A small servo needs a lid under its motor and electronics. Measure heights from the servo's underside and x from the case centre.

The case above ends at z 1.8. It is 36.3 x 15.6 mm outside with 0.9 mm walls and solid corners round its screws. Four 1.6 mm screws with 2.8 mm heads, 0.5 mm high, come from below at x ±16.1, y ±5.75. Their heads bear at z 0.9 and mustn't stand out. The motor at x 8.8 is 10 mm long in x and 12 mm wide. Its 5 mm tail reaches down to z 1.1.

A circuit board has its underside at z 5.2. Ledges stop it from above, at x -10.3 and -3.3 near both side walls; the lid must keep it from dropping. At the lead end a soft grommet's collar, 6.5 mm wide, stands just inside the wall and reaches down to z 1.3. Dust should stay out. Volume is 200,000 a year.

The lid carries little load, so it can be thin: a PA6-GF30 moulding with a 0.9 mm floor, which leaves 0.2 mm under the motor's tail. A lip 1 mm high enters the case with 0.1 mm a side. It locates the lid and, where it runs, makes the seam a step, which hinders dust. It doesn't align any gear, so ordinary moulding accuracy will do.

The lip is cut away across the motor and at the grommet's collar, since both reach below its top. All four corners are relieved by 0.9 mm, so the 0.5 mm screw heads end 0.4 mm inside the underside.

Four props, 2 x 0.9 mm at the foot, rise opposite the board's ledges to z 5.0. The board can move 0.2 mm and isn't bent when the screws are tightened. Draft of 0.6° lets the props and the lip's outside leave the core.

The part in CadQuery (millimetres):

```python
"""Bottom cover."""

from math import radians, tan
import cadquery as cq

CASE_L, CASE_W, CORNER_R = 36, 15.3, 1  # at the upper seam
WALL = 0.9
DRAFT = 0.6
LIP_PLAY = 0.1
LEAD_IN = 0.3
BLEND_R = 0.25
LID_Z, SEAM_Z = 1.8, 16.2
SLOPE = tan(radians(DRAFT))
FLARE = (SEAM_Z - LID_Z) * SLOPE
FOOT_L, FOOT_W = CASE_L + 2 * FLARE, CASE_W + 2 * FLARE
SCREW_X, SCREW_Y = 16.1, 5.75
CLEAR_D = 1.8
COLUMN_R = 1.7
RELIEF_R, RELIEF_H = 1.65, 0.9
SCREWS = [(sx * SCREW_X, sy * SCREW_Y) for sx in (-1, 1) for sy in (-1, 1)]
STAGES = [(0.2, 10, 59), (0.3, 11, 41), (0.3, 11, 41), (0.6, 9, 20)]
CENTRES = [module * (pinion + wheel) / 2 for module, pinion, wheel in STAGES]
OUTPUT_X = -6.8
MIDDLE_X = OUTPUT_X + CENTRES[3]
MOTOR_X = MIDDLE_X + CENTRES[0]
MOTOR_FLATS = 10
BOARD_Z = 5.2
LEDGE_PITCH, LEDGE_Y = 7, 5.8
LIP_H, PROP_L, BOARD_PLAY = 1, 2, 0.2
COLLAR = 0.5
RELIEF_TIP_W = 6


def level(z):
    return cq.Workplane("XY", origin=(0, 0, z))


def corners(reach):
    """The four corners of the case, out to that distance inside each screw."""
    return (
        cq.Sketch()
        .rarray(2 * (SCREW_X + reach), 2 * (SCREW_Y + reach), 2, 2)
        .rect(4 * reach, 4 * reach)
        .reset()
        .vertices()
        .fillet(reach)
        .reset()
    )


def core_out(length, width, reach, low, high):
    """A drafted block inside the case, from low to high, that leaves the four corners free."""
    block = level(low).rect(length, width).extrude(high - low, taper=DRAFT)
    return block.cut(level(low).placeSketch(corners(reach)).extrude(high - low, taper=-DRAFT))


lip_l, lip_w = FOOT_L - 2 * (WALL + LIP_PLAY), FOOT_W - 2 * (WALL + LIP_PLAY)
inset = LID_Z * SLOPE  # draft of the lid, from its top to its underside
underside = (
    cq.Sketch()
    .rect(FOOT_L - 2 * inset, FOOT_W - 2 * inset)
    .vertices()
    .fillet(CORNER_R + FLARE - inset)
)
lid = (
    level(0)
    .placeSketch(underside)
    .extrude(LID_Z, taper=-DRAFT)
    .faces("<Z")
    .edges()
    .fillet(LEAD_IN)
)

# corners relieved for the screw heads
lid = lid.cut(level(0).placeSketch(corners(RELIEF_R)).extrude(RELIEF_H))

# locating lip, hollowed down to the floor
lid = (
    lid.union(core_out(lip_l, lip_w, COLUMN_R + LIP_PLAY, LID_Z, LID_Z + LIP_H))
    .faces(">Z")
    .edges()
    .chamfer(LEAD_IN)
)
hollow = (
    cq.Sketch()
    .rect(lip_l - 2 * WALL, lip_w - 2 * WALL)
    .face(corners(COLUMN_R + WALL), mode="s")
    .clean()
    .push([(MOTOR_X, 0)])
    .rect(MOTOR_FLATS - 2 * WALL, lip_w + 2 * LIP_PLAY)
    .reset()
    .clean()
    .push([(-lip_l / 2 + WALL, 0)])
    .rect(2 * (WALL + LIP_PLAY), RELIEF_TIP_W + COLLAR + LEAD_IN)
    .reset()
    .clean()
)
lid = lid.cut(level(WALL).placeSketch(hollow).extrude(LID_Z + LIP_H - WALL))
# the floor is the lowest face that looks up
lid = lid.faces("+Z").faces("<Z").edges().fillet(BLEND_R)

# props that keep the board under its ledges
props = (
    level(WALL)
    .center(OUTPUT_X, 0)
    .rarray(LEDGE_PITCH, 2 * LEDGE_Y + WALL - LEAD_IN, 2, 2)
    .rect(PROP_L, WALL)
    .extrude(BOARD_Z - BOARD_PLAY - WALL, taper=DRAFT)
)
lid = lid.union(props)
lid = lid.cut(level(0).pushPoints(SCREWS).circle(CLEAR_D / 2).extrude(LID_Z))

result = lid
```
